To empty a 4.5 L bath by gravity within 5 minutes, a duct must lead from the tank's floor to the drain valve behind it, in 2,000 circulators a year. Both ends lie on the cabinet's centre plane: the floor, between 188 and 189 mm above the bench, has an 8.1 mm hole 76 mm behind the cabinet's centre, and the valve's socket, 8.1 mm wide and 5 mm deep, faces forward on a level axis at 176 mm, its bottom 112 mm behind the centre, and leads to a 6 mm seat. The duct carries water, glycol or silicone oil at −10 to 150 °C without a leak, may not stand up above the floor, where it would hold back liquid, and has room down to 168 mm.

Only 13 mm of height separates the tank's floor from the valve's axis, so the duct is a single bend in 8 × 0.8 mm tube. Stainless 304 stands the hot liquids and can be welded tight at both ends.

The bend's radius is 12 mm, one and a half diameters. It uses 12 of the 13 mm and leaves 1 mm straight, just the thickness of the floor. The end is therefore flush inside and holds back no liquid.

The level leg has 24 mm of straight tube, enough to hold in the bender, and its last 5 mm fill the valve's socket. The upright end's 1 mm is too short to guide through the bend, so the tube is bent with spare length at that end, which is then cut back to 1 mm and deburred.

The bore is 6.4 mm, wider than the 6 mm seat, so the pipe isn't the narrowest place. Emptying 4.5 L in 300 s takes 15 mL/s, which runs at 15 / 0.32 = 47 cm/s.

CAD program (CadQuery, mm):

```python
"""Drain pipe."""

import cadquery as cq

T = 1
HALF_D = 160
TANK_FLOOR = 189
VALVE_Y = T - HALF_D
VALVE_Z = 176
VALVE_L = 52
VALVE_SOCKET = 5
DRAIN_Y = -76
BIG_TUBE = 8
TUBE_WALL = 0.8
BEND_R = 12

route = (
    cq.Workplane("YZ")
    .moveTo(DRAIN_Y, TANK_FLOOR)
    .lineTo(DRAIN_Y, VALVE_Z + BEND_R)
    .tangentArcPoint((DRAIN_Y - BEND_R, VALVE_Z), relative=False)
    .lineTo(VALVE_Y + VALVE_L - VALVE_SOCKET, VALVE_Z)
)

result = (
    cq.Workplane("XY", origin=(0, DRAIN_Y, TANK_FLOOR))
    .circle(BIG_TUBE / 2)
    .circle(BIG_TUBE / 2 - TUBE_WALL)
    .sweep(route)
)
```
